In a free joint between two units of a snake robot, this part links a cross, which yaws 45 degrees each way, to a stub that rolls 45 degrees each way. Take the cross's centre as origin, x along the roll axis and z along the yaw axis. The cross is 33.9 mm high and turns on 6 mm pins in flanged bushes of 8 mm outside diameter. A 20 mm sensor on one side of it reaches 33 mm from the centre. The cross's underside has an arc slot for the 4 mm tip of a yaw stop, 3.5 mm deep at 13 mm radius and centred on +x. The stub has a 10 mm journal for flanged bearings 10 x 19 x 5, a boss face at x = 80 mm, and a 4 mm stop pin at 13 mm radius that reaches to x = 75.5 mm. Yaw and roll each need a stop for 11 N m and a seat for a 20 mm angle sensor, 9 mm high. Knocks and grit are normal. 9 a year.

Both axes must stay square under knocks, so I mill fork and bearing housing from one block of 7075-T6 and ream the seats before the throat is opened.

The ears are 6 mm thick and 36 mm apart. The throat reaches to x = 50 mm. At 45 degrees of yaw, the sensor beside the cross reaches x = 30 mm, while the roll sensor on the throat's floor begins at 41 mm.

Two bearings sit in a 19 mm bore with their centres 20.5 mm apart. The front one is sunk in a recess, which leaves room for the circlip.

A threaded M6 hole in one ear, 13 mm from the axis, takes the yaw stop. The roll stop runs in an arc slot 3.5 mm deep in the rear face. At 11 N m, each stop carries 850 N. The ear, 20 mm wide with that 6 mm hole, sees about 28 MPa. Small M2.5 threads hold the sensors' tabs.

The part in CadQuery (millimetres):

```python
"""Roll fork."""

import math
import cadquery as cq

PASSIVE_RANGE = (60, 45, 45)  # pitch, yaw, roll, each way
LEAD_IN = 0.3
PITCH = {2: 0.4, 2.5: 0.45, 3: 0.5, 4: 0.7, 5: 0.8, 6: 1}
POT_THREAD = 4.8

F6800_OUTSIDE = 19
F6800_SEAT = F6800_OUTSIDE - 0.005  # The bore for the outer ring, N7.
EAR_R, EAR_T, EAR_IN = 10, 6, 18  # EAR_IN: from the centre to a fork's inner faces
EAR_BUSH_D = 8
EAR_LEAD_IN = 0.5
STOP_D = 4
STOP_R = 13
STOP_SLOT_W = 4.2
STOP_SLOT_DEPTH = 3.5
STOP_THREAD = 6
THROAT_R = 5.5
ROLL_THROAT, ROLL_BASE_L, ROLL_BASE_W, ROLL_BASE_H = 50, 28, 26, 36
ROLL_WEB = 34
ROLL_RECESS_D, ROLL_RECESS = 22, 4.5  # takes a bearing's flange and the circlip
POT_TAB_R = 14
SIDES = (-1, 1)


def polar(r, degrees):
    return r * math.cos(math.radians(degrees)), r * math.sin(math.radians(degrees))


ROLL_END = ROLL_THROAT + ROLL_BASE_L


def stop_slot(plane, toward, swing):
    """The arc in which a stop swings."""
    ends = swing - math.degrees((STOP_SLOT_W - STOP_D) / 2 / STOP_R)
    inner, outer = STOP_R - STOP_SLOT_W / 2, STOP_R + STOP_SLOT_W / 2
    return (
        plane
        .moveTo(*polar(outer, toward - ends))
        .threePointArc(polar(outer, toward), polar(outer, toward + ends))
        .tangentArcPoint(polar(inner, toward + ends), relative=False)
        .threePointArc(polar(inner, toward), polar(inner, toward - ends))
        .tangentArcPoint(polar(outer, toward - ends), relative=False)
        .close()
        .extrude(-STOP_SLOT_DEPTH)
    )


def make_roll_fork():
    out = EAR_IN + EAR_T
    web, side, step = ROLL_THROAT + EAR_T, ROLL_BASE_W / 2, (ROLL_WEB - ROLL_BASE_W) / 2
    bend = web + 2 + 2 * step
    half = [(ROLL_THROAT - 24, EAR_R), (ROLL_THROAT - 2, side + step), (web + 2, side + step), (bend, side), (ROLL_END, side)]

    # An arm with a round end about the origin
    arm = (
        cq.Workplane("XY")
        .moveTo(0, -EAR_R)
        .lineTo(ROLL_THROAT, -EAR_R)
        .lineTo(ROLL_THROAT, EAR_R)
        .lineTo(0, EAR_R)
        .threePointArc((-EAR_R, 0), (0, -EAR_R))
        .close()
        .extrude(out, both=True)
    )
    base = (
        cq.Workplane("XY")
        .polyline(half + [(x, -y) for x, y in half[::-1]])
        .close()
        .extrude(out, both=True)
        .edges("|Z")
        .edges(cq.selectors.BoxSelector((bend - 1, -side - 1, -1), (bend + 1, side + 1, 1)))
        .fillet(7)
    )
    fork = arm.union(base)

    for up in SIDES:
        height = out - ROLL_BASE_H / 2
        fork = fork.cut(
            cq.Workplane("XY")
            .box(ROLL_END - web, 2 * ROLL_WEB, height)
            .translate(((web + ROLL_END) / 2, 0, up * (out - height / 2)))
        )

    throat = (
        cq.Workplane("XY")
        .box(ROLL_THROAT + 2 * EAR_R, 2 * ROLL_WEB, 2 * EAR_IN)
        .translate((ROLL_THROAT / 2 - EAR_R, 0, 0))
        .edges("|Y and >X")
        .fillet(THROAT_R)
    )
    fork = fork.cut(throat)

    # Bearing seat, with its lead-in and the recess
    seat_r, recess_r = F6800_SEAT / 2, ROLL_RECESS_D / 2
    seat = (
        cq.Workplane("XY")
        .polyline([
            (ROLL_THROAT, 0),
            (ROLL_THROAT, recess_r),
            (ROLL_THROAT + ROLL_RECESS, recess_r),
            (ROLL_THROAT + ROLL_RECESS, seat_r),
            (ROLL_END - LEAD_IN, seat_r),
            (ROLL_END, seat_r + LEAD_IN),
            (ROLL_END, 0),
        ])
        .close()
        .revolve(360, (0, 0, 0), (1, 0, 0))
    )
    fork = fork.cut(seat)

    # Blind thread, drilled three pitches deeper
    tab = cq.Workplane("YZ", origin=(ROLL_THROAT, -POT_TAB_R, 0))
    fork = fork.cut(tab.circle(2.5 / 2).extrude(POT_THREAD))
    fork = fork.cut(tab.circle((2.5 - PITCH[2.5]) / 2).extrude(POT_THREAD + 3 * PITCH[2.5]))

    fork = fork.cut(stop_slot(cq.Workplane("YZ", origin=(ROLL_END, 0, 0)), 270, PASSIVE_RANGE[2]))

    # Bush seats in line; the bushes go in from between the ears
    bush_r = EAR_BUSH_D / 2
    bushes = (
        cq.Workplane("XZ")
        .polyline([
            (0, -out),
            (bush_r, -out),
            (bush_r, -EAR_IN - EAR_LEAD_IN),
            (bush_r + EAR_LEAD_IN, -EAR_IN),
            (bush_r + EAR_LEAD_IN, EAR_IN),
            (bush_r, EAR_IN + EAR_LEAD_IN),
            (bush_r, out),
            (0, out),
        ])
        .close()
        .revolve(360, (0, 0, 0), (0, 1, 0))
    )
    fork = fork.cut(bushes)

    # The sensor's thread in the upper ear, the stop screw's in the other
    fork = fork.cut(cq.Workplane("XY", origin=(POT_TAB_R, 0, EAR_IN)).circle(2.5 / 2).extrude(EAR_T))
    fork = fork.cut(cq.Workplane("XY", origin=(STOP_R, 0, -out)).circle(STOP_THREAD / 2).extrude(EAR_T))
    return fork


result = make_roll_fork()
```
